The lower end of a valve stem needs a bearing in a blind bore of the iron body. Take as datum the level where the bearing lands on the cone at the bore's bottom, 19.06 mm across, heights upwards.

- Body: bore 20.00 mm, ending at height 0.28 in the cone left by a drill point. The bearing is pressed down from above by a ram that reaches through the neck.
- Stem: 15.9 mm, ending at height 1.5 with a 1 mm chamfer.
- Rubber seat: its underside lies at 16.5, and nothing may touch it.

Water at 16 bar pushes the stem sideways here with 6.8 kN. The stem turns only a quarter-turn, slowly and seldom, but may stand for years in damp. Silicone grease is applied at assembly and never again. Quantity: 4,000 a year.

Phosphor bronze runs on a stainless stem with little grease and does not rust fast to it. It is turned from tube, which wastes little metal.

The length is 16 mm, which leaves 0.5 mm under the seat. The stem bears on 13.5 mm of it, so the pressure is 6,800 / (15.9 × 13.5) = 32 MPa, acceptable for slow, rare movement.

The outside is 20.06 mm, a 0.06 mm press fit. Pressing closes the 16 mm bore by about 0.05 mm, as the thin bronze wall gives more than the iron around it, which leaves about 0.05 mm of running clearance on the stem. Both ends have a lead 0.5 mm deep and 1.2 mm long. It guides the bush into the bore and lets it settle on the drill's cone, and the bush can go in either way up.

The part in OpenSCAD (millimetres):

```openscad
// Bush.

$fn = 96;

BUSH_D = 20;
BUSH_L = 16;
BUSH_GRIP = 0.06;
BUSH_LEAD = 0.5;
BUSH_LEAD_L = 1.2;
STEM_D = 16;
d = BUSH_D;
length = BUSH_L;

r = (d + BUSH_GRIP) / 2;
bore = STEM_D / 2;

module bush() {
    rotate_extrude()
        polygon([
            [bore, 0],
            [r - BUSH_LEAD, 0],
            [r, BUSH_LEAD_L],
            [r, length - BUSH_LEAD_L],
            [r - BUSH_LEAD, length],
            [bore, length],
        ]);
}

bush();
```
